Inside a camera, one base holds light source, lens and sensor in line. Datum: product centreline x = 0, front cover's outer face y = 0, mounting surface on top; mm.

- Front support at y 17: M4 screws x ±16, 3 mm pins x ±8.
- Camera block at x 46: M3 screws y 108 and 137, pins y 115 and 130.
- Lamp block at y 124: M3 screws x -55 and -37, pins x -50.5 and -41.5.
- Pins stand 5 out.
- M3 fixings for covers: x ±23.5, y 35 and 100. For board posts: (±23, 85), (24, 140), (-24, 120), (-53, 165), (-2, 165). M4 cable clip: (1.5, 96).
- Rear stays at y 172: M2.5 screws x ±38 and ±46, 2.5 below the surface.
- Room: x ±60, y 11 to 175, 9.5 deep including screw heads.
- Carries about 0.3 kg; shaken at 50 to 120 Hz.
- 400 a year.

Light source, lenses and sensor take their height from this surface, so it must be flat and stiff but light. I use 6061 plate, 118 x 160 mm and 5 mm thick when finished. It leaves 1 mm to the front cover and to the housing on each side.

Five windows remove about 5,640 mm², which saves 5,640 x 5 x 2.7/1,000 = 76 g.

The outline and windows are laser cut. Both faces are then skimmed flat, because cut plate is not true enough for the blocks. All vertical holes are drilled in one set-up, and the pin holes are reamed in it too, so the three pairs of pins agree. The pins press into 2.98 mm holes; a drill alone can cut these too wide to grip.

The M2.5 threads for the stays run into the rear edge at mid-thickness and leave 1.25 mm of metal above and below. That edge stays bare under the stays for earth; the rest is black anodised against stray light.

CAD program (CadQuery, mm):

```python
"""Carrier bed. Its top lies on z = 0; x and y are the product's."""

import cadquery as cq

PITCH = {2.5: 0.45, 3: 0.5, 4: 0.7, 5: 0.8, 8: 1}
CORE = {2.5: 2.05, 3: 2.5, 4: 3.3, 5: 4.2, 8: 7}
CLEAR = {2.5: 2.9, 3: 3.4, 4: 4.5, 5: 5.5}
RUN_OUT = 1.6  # pitches of drilled hole under a tap
LEAD_IN = 0.3
DOWEL_PRESS = 2.98
PLATE_T = 7
SPIGOT_H = 4
PLATE_H = PLATE_T + SPIGOT_H
AXIS_X = 46  # both optical axes, from the middle
BED_W = 118
BED_L = 160
BED_T = 5
BED_R = 4
BED_Y = PLATE_H + 1 + BED_L / 2  # it stays clear of the front plate
BED_WINDOWS = [(-43, 62, 20, 64), (43, 62, 20, 64), (0, 52, 28, 48), (0, 134, 28, 46), (-34, 146, 26, 20)]  # x, y, width, length
STAY_Y = BED_Y + BED_L / 2
STAY_THREAD = 6.2
STAY_BED_X = (38, 46)
BRIDGE_T = 12
FOOT_SCREW_X = 16
FOOT_PIN_X = 8
LENS_SEAT = 9
BIG_BACK_FOCUS = 95.6
FOCUS_Y = PLATE_H + LENS_SEAT + BIG_BACK_FOCUS
HOOD_W = 32
HOOD_Y = 67.5
TAB_Y = 32.5
TAB_HOLE = 6.5
PCB_T = 1.6
LED_CHIP = 0.8
LED_BOARD_Y = FOCUS_Y + LED_CHIP + PCB_T
HEAT_T = 12
HEAT_SCREW_X = 9
HEAT_PIN_X = 4.5
CAMERA_Y = 102
CAMERA_SCREW_Y, CAMERA_PIN_Y = (6, 35), (13, 28)  # from its front face
MAIN_POSTS = [(-23, 85), (23, 85), (24, 140)]
PANEL_POSTS = [(-24, 120), (-53, 165), (-2, 165)]  # these carry both boards
LED_SOCKET = (-8, 84)
CLIP_Y = 96
CLIP_REACH = 9.5
SIDES = (-1, 1)


def four(x, y):
    return [(x, y), (-x, y), (-x, -y), (x, -y)]


BRIDGE_Y, HEAT_MID = PLATE_H + BRIDGE_T / 2, LED_BOARD_Y + HEAT_T / 2
BED_BRIDGE_SCREWS = [(s * FOOT_SCREW_X, BRIDGE_Y) for s in SIDES]
BED_BLOCK_SCREWS = [(AXIS_X, CAMERA_Y + y) for y in CAMERA_SCREW_Y] + [(-AXIS_X + s * HEAT_SCREW_X, HEAT_MID) for s in SIDES]
BED_PINS = [(s * FOOT_PIN_X, BRIDGE_Y) for s in SIDES] + [(AXIS_X, CAMERA_Y + y) for y in CAMERA_PIN_Y] + [(-AXIS_X + s * HEAT_PIN_X, HEAT_MID) for s in SIDES]
HOOD_SCREWS = [(x, HOOD_Y + y) for x, y in four(AXIS_X - HOOD_W / 2 - TAB_HOLE, TAB_Y)]
CLIP_SCREW = (LED_SOCKET[0] + CLIP_REACH, CLIP_Y)


def rounded_plate(x, y, width, length):
    return cq.Workplane("XY").moveTo(x, y).rect(width, length).extrude(-BED_T).edges("|Z").fillet(BED_R)


def lead_in_hole(body, spots, d, depth):
    return body.pushPoints(spots).cskHole(d, d + 2 * LEAD_IN, 90, depth)


def tapped_hole(body, spots, d, depth):
    body = lead_in_hole(body, spots, d, depth)
    return body.pushPoints(spots).hole(CORE[d], depth + RUN_OUT * PITCH[d])


bed = rounded_plate(0, BED_Y, BED_W, BED_L)
for x, y, width, length in BED_WINDOWS:
    bed = bed.cut(rounded_plate(x, y, width, length))
for d, spots in ((CLEAR[4], BED_BRIDGE_SCREWS), (CLEAR[3], BED_BLOCK_SCREWS), (DOWEL_PRESS, BED_PINS), (3, HOOD_SCREWS + MAIN_POSTS + PANEL_POSTS), (4, [CLIP_SCREW])):
    bed = lead_in_hole(bed, spots, d, BED_T)

back = bed.faces(">Y").workplane(origin=(0, STAY_Y, -BED_T / 2))
bed = tapped_hole(back, [(s * x, 0) for s in SIDES for x in STAY_BED_X], 2.5, STAY_THREAD)

result = bed
```
